A survey boat's sonar hangs in a flooded well. A 6 mm aluminium plate carries the sonar and closes the well's top. This part gives that plate something firm to be screwed and sealed to.

- It is bonded on the flat top of the well, which is 3 mm plastic with a mouth of 222 x 110 mm and 12 mm corner radii. The mouth must stay clear.
- The plate is 258 x 146 mm, with fourteen 4.5 mm holes for M4 x 12 screws: ten at y ±65, 55 mm apart and centred, and four at x ±121, y ±22.
- The seal is an O-ring, 210 mm inside by 2.5 mm cord.
- Plate and sonar weigh up to 6 kg and must come back to the same height and level after service.
- Sea water stands inside the mouth; the cabin outside must stay dry.
- 40 a year.

Threads in 3 mm plastic would not last, and a soft gasket would let the sonar settle unevenly. An aluminium ring solves both: the plate is screwed down on it metal to metal, so its height is fixed, and the O-ring only seals.

The ring has the plate's outline and the well's mouth, which leaves a border 18 mm wide. It is 8 mm thick: an M4 x 12 screw through the 6 mm plate finds 6 mm of thread.

The groove is 3.3 mm wide and 1.9 mm deep, which squeezes the cord by 24 %. Its middle runs 3.75 mm outside the mouth. That path is 667 mm long, the length of the O-ring, and lies inside all the screws, so they stay dry.

The blank is laser cut from 6061-T6. The groove is milled and the holes are drilled and tapped, then the ring is hard anodised against the sea water at its inner edge. The threads are plugged in the bath, since a 50 µm layer would take some 0.1 mm off their pitch diameter and the screws would bind; they lie on the dry side and can stay bare.

CAD program (CadQuery, mm):

```python
"""Well ring. Bedded on top of the well. The adapter is screwed down on it metal to metal, and the O-ring inside the screws keeps them dry."""

import cadquery as cq

WELL_MOUTH = (222, 110)
ADAPTER = (258, 146, 6)
RING_T = 8
WELL_CORNER = 12
WELL_GROOVE = (3.3, 1.9)
WELL_LAND = 3.75
WELL_BOLTS = [(55 * k, y) for k in range(-2, 3) for y in (-65, 65)] + [(x, y) for x in (-121, 121) for y in (-22, 22)]


def rounded_plate(length, width, corner, thickness):
    return cq.Workplane("XY").rect(length, width).extrude(thickness).edges("|Z").fillet(corner)


def flat_ring(outer, inner, thickness):
    return rounded_plate(*outer, thickness).cut(rounded_plate(*inner, thickness))


def round_the_mouth(grow):
    return WELL_MOUTH[0] + 2 * grow, WELL_MOUTH[1] + 2 * grow, WELL_CORNER + grow


width, depth = WELL_GROOVE
ring = (
    flat_ring((*ADAPTER[:2], 16), round_the_mouth(0), RING_T)
    .faces(">Z")
    .workplane(origin=(0, 0, RING_T))
    .pushPoints(WELL_BOLTS)
    .hole(4)
)
groove = flat_ring(
    round_the_mouth(WELL_LAND + width / 2), round_the_mouth(WELL_LAND - width / 2), depth
).translate((0, 0, RING_T - depth))

result = ring.cut(groove)
```
